A spraying drone needs 3,000 inner arm sections a year, each running from the central hub to a folding joint. Distances are from the drone's centre, along the arm. The hub grips an octagon 35 mm across flats in two cradles, at 112 and 148 mm, and the section may start at 100. A 4.8 mm peg at 125 mm enters it from above to fix its place. The joint's socket slides over its outer end from 267 to 319 mm and is held by M3 screws at 278 and 308 mm, on the top, bottom and both side flats. A rotor at 702 mm lifts with up to 120 N. Three leads, the largest 4.5 mm, run inside, and pesticide mist reaches the outside.

The outside is a constant octagon and the inside must stay open for leads, so an extruded section sawn to 219 mm does the job. I use 6063-T6, which extrudes well into thin walls, and anodise it against the spray.

Bending is worst at the outer cradle: 120 N × 0.554 m = 66 N m. A 1.5 mm wall alone has a section modulus of about 1,400 mm³, so the stress stays under 50 MPa.

That wall would give an M3 screw only three threads. Four internal ribs, 6 mm wide, thicken the middle of the flats to 4.5 mm, which gives nine. They run the full length at no extra work, and the top one also takes the peg. Peg hole and eight tapped holes are drilled in one jig, so the joint sits square to the hub.

The model, in build123d:

```python
"""Stub. The solid's x runs outward from its inner end, which lies 100 mm from the drone's centre; z is up."""

import math
from build123d import *

PITCH = {3: 0.5, 4: 0.7, 5: 0.8}


def slope(angle):
    return math.tan(math.radians(angle))


def both_sides(half):
    """An outline from the half of it that lies on +y."""
    return [*half, *((p[0], -p[1], *p[2:]) for p in reversed(half) if p[1])]


def all_round(quarter):
    """An outline from the quarter of it that lies on +x, +y."""
    return both_sides([*quarter, *((-p[0], *p[1:]) for p in reversed(quarter) if p[0])])


def octagon(across, r=0):
    return all_round([(across / 2, across / 2 * slope(22.5), r), (across / 2 * slope(22.5), across / 2, r)])


SADDLE_X = 130
PEG_X, PEG_D = -5, 5
STUB, STUB_WALL, STUB_CORNER, STUB_FROM, STUB_TO = 35, 1.5, 4, 100, 319
STUB_RIB_W, STUB_RIB_T = 6, 4.5  # for the screws
FOLD_X = 338
SOCKET_SCREWS_X = (-60, -30)


def outline(corners, inset=0, round_to=0):
    """A closed wire through corners (x, y) or (x, y, radius), moved in by inset: one size, or one for each edge. round_to gives all corners that radius."""
    n, points = len(corners), [Vector(c[0], c[1]) for c in corners]
    insets = inset if isinstance(inset, list) else [inset] * n
    hand = math.copysign(1, sum(points[k - 1].cross(points[k]).Z for k in range(n)))
    ways = [(points[(k + 1) % n] - points[k]).normalized() for k in range(n)]
    bends = []
    for k in range(n):
        a, b, da, db = ways[k - 1], ways[k], insets[k - 1], insets[k]
        sine = a.cross(b).Z
        corner = points[k] + (b * da - a * db) * (hand / sine)
        radius = corners[k][2] if len(corners[k]) > 2 else 0
        if not (radius or round_to):
            bends.append((corner,))
            continue
        radius = round_to or max(radius - min(da, db) * hand * math.copysign(1, sine), 0.5)
        half = math.acos(a.dot(b)) / 2
        run = radius * math.tan(half)
        bends.append((corner - a * run, corner + (b - a).normalized() * (radius / math.cos(half) - radius), corner + b * run))
    edges = []
    for bend, following in zip(bends, bends[1:] + bends[:1]):
        edges += [Edge.make_three_point_arc(*bend)] if len(bend) == 3 else []
        edges += [Edge.make_line(bend[-1], following[0])] if (bend[-1] - following[0]).length > 1e-6 else []
    return Wire(edges)


def ruled(corners, levels, on=Plane.XY, round_to=0):
    """A solid through one outline at several (height, inset) levels."""
    if len(levels) == 2 and levels[0][1] == levels[1][1]:
        return Solid.extrude(Face(on.offset(levels[0][0]) * outline(corners, levels[0][1])), on.z_dir * (levels[1][0] - levels[0][0]))
    return Solid.make_loft([on.offset(z) * outline(corners, inset, round_to) for z, inset in levels], ruled=True)


def prism(corners, z0, z1, draft=0, on=Plane.XY, inset=0):
    """An outline extruded from z0 to z1, narrowing by draft on its way."""
    return ruled(corners, [(z0, inset), (z1, inset + abs(z1 - z0) * slope(draft))], on)


def lathed(profile, on=Plane.XY, angle=360):
    """A profile of (radius, height) revolved about the plane's normal."""
    return Solid.revolve(Face(on.location * (Plane.XZ * outline(profile))), angle, Axis(on.origin, on.z_dir))


def pad(corners, z0, z1, draft=0, on=Plane.XY, inset=0, mode=Mode.ADD):
    add(prism(corners, z0, z1, draft, on, inset), mode=mode)


def pocket(corners, z0, z1, draft=0, on=Plane.XY, inset=0):
    pad(corners, z0, z1, draft, on, inset, Mode.SUBTRACT)


def hole(at, along, d, depth, tap=None, **more):
    """A hole that is drilled in a jig. Tapped: d is the thread, tap its depth."""
    at, along = [round(v, 3) for v in at], [round(v, 5) for v in Vector(along).normalized()]
    return dict(at=at, along=along, d=d - PITCH[d] if tap else d, depth=depth, **(dict(tap=d, tap_depth=tap) if tap else {}), **more)


def drill(holes):
    """Cuts such holes, with the drill's point."""
    cuts = []
    for h in holes:
        r, deep, thread = h.get("ream", h["d"]) / 2, h["depth"], h.get("tap_depth", 0)
        mouth = [(h["tap"] / 2, 0), (h["tap"] / 2, thread), (r, thread)] if thread else [(r, 0)]
        cuts.append(lathed([(0, 0), *mouth, (r, deep), (0, deep + r * slope(31))], Plane(h["at"], z_dir=h["along"])))
    add(cuts, mode=Mode.SUBTRACT)


SIDE = Plane.YZ  # y across and z up, extruded along x


def socket_screw_ways():
    return [(x, way) for x in SOCKET_SCREWS_X for way in (Vector(0, 0, 1), Vector(0, 1, 0), Vector(0, 0, -1), Vector(0, -1, 0))]


def stub_holes():
    tapped = [hole(Vector(FOLD_X + x - STUB_FROM, 0, 0) + way * (STUB / 2), -way, 3, STUB_RIB_T + 3, tap=STUB_RIB_T + 1.5) for x, way in socket_screw_ways()]
    return [hole((SADDLE_X + PEG_X - STUB_FROM, 0, STUB / 2), (0, 0, -1), PEG_D, STUB_RIB_T + 1), *tapped]


def stub_inside():
    inside, crest, w, r = STUB / 2 - STUB_WALL, STUB / 2 - STUB_RIB_T, STUB_RIB_W / 2, STUB_CORNER - STUB_WALL
    eighth = [(crest, w, 0.6), (inside, w, 0.6), (inside, inside * slope(22.5), r)]
    return all_round([*eighth, *((y, x, radius) for x, y, radius in reversed(eighth))])


with BuildPart() as p:
    pad(octagon(STUB, STUB_CORNER), 0, STUB_TO - STUB_FROM, on=SIDE)
    pocket(stub_inside(), 0, STUB_TO - STUB_FROM, on=SIDE)
    drill(stub_holes())

result = p.part
```
